A springy rod carries a feather lure over a cat toy, and the cat will bend its tip through 90° thousands of times. It rises from a root 62 mm above the floor that leans 15° back, its tip should stand 150 to 185 mm up and to one side, but no more than 50 mm from the toy's centre line, and a 1.3 mm cord tied near the tip carries a lure of about 1.5 g, at times 3 g more. The lowest 10 mm are covered by a soft moulded foot of 4 mm diameter, from which the rod must not pull out at 15 N; 60,000 a year.

The rod is its own spring, so the material must take large strain again and again: PA6, injection moulded lying flat in the parting face.

- **Thickness:** 1.8 mm. Bent through 90° over 107 mm, the mean radius is 68 mm and the skin strain 0.9 / 68 = 1.3 %, more near the root. Bending life is to be tested.
- **Curve:** two arcs, 20° at 110 mm radius and then 14° at 280, carry the tip 42 mm aside and to about 164 mm above the floor. The lure then hangs off to one side. A single plane of curve keeps the mould simple.
- **Tip:** a groove 1.5 mm in diameter behind a 2.6 mm bead keeps the cord from slipping off, and the end is round.
- **Root:** straight for 10 mm, with a 2.5 mm bead that anchors it in the foot.

With 3 g more it sags visibly. A thicker rod would sag less, but would whip the lure less too.

CAD program (CadQuery, mm):

```python
"""Wand. Its origin is where the rod leaves the soft foot, 62 mm above the floor; Z runs up along the root, which leans 15° back in the toy."""

import math
import cadquery as cq

WAND_ROOT = 10
WAND_D, WAND_BENDS = 1.8, [(110, 20), (280, 14)]  # radius and angle of each
TIP_D, TIP_L, TIP_GROOVE, TIP_NECK_D = 2.6, 8.5, (1.8, 3.6), 1.5


def wand_path():
    """From the top of the soft foot to the start of the tip."""
    path = cq.Workplane("XZ")
    start, heading = cq.Vector(0, 0), 0
    for radius, angle in WAND_BENDS:

        def spoke(degrees):
            a = math.radians(degrees)
            return cq.Vector(radius * math.cos(a), radius * math.sin(a))

        centre = start - spoke(heading)
        middle = centre + spoke(heading + angle / 2)
        heading += angle
        start = centre + spoke(heading)
        path = path.threePointArc((middle.x, middle.y), (start.x, start.y))
    return path.wire()


def wand_root():
    """The end that the soft foot is moulded over, with a bead to anchor it"""
    r = WAND_D / 2
    return (
        cq.Workplane("XZ")
        .polyline([(0, 0), (r, 0), (r, -3), (r + 0.35, -3.5), (r + 0.35, -4.5), (r, -5), (r, -WAND_ROOT), (0, -WAND_ROOT)])
        .close()
        .revolve(360, (0, 0), (0, 1))
    )


r, tip, neck = WAND_D / 2, TIP_D / 2, TIP_NECK_D / 2
low, high = TIP_GROOVE
path = wand_path()
bead = (
    cq.Workplane("XZ")
    .lineTo(r, 0)
    .lineTo(tip - 0.2, low - 0.5)
    .lineTo(neck, low)
    .lineTo(neck, high)
    .lineTo(tip, high + 0.5)
    .lineTo(tip, TIP_L - tip)
    .threePointArc((tip * math.sqrt(0.5), TIP_L - tip + tip * math.sqrt(0.5)), (0, TIP_L))
    .close()
    .revolve(360, (0, 0), (0, 1))
    .rotate((0, 0, 0), (0, 1, 0), -sum(angle for _, angle in WAND_BENDS))
    .translate(path.val().positionAt(1))
)
wand = cq.Workplane("XY").circle(r).sweep(path).union(wand_root()).union(bead)

result = wand
```
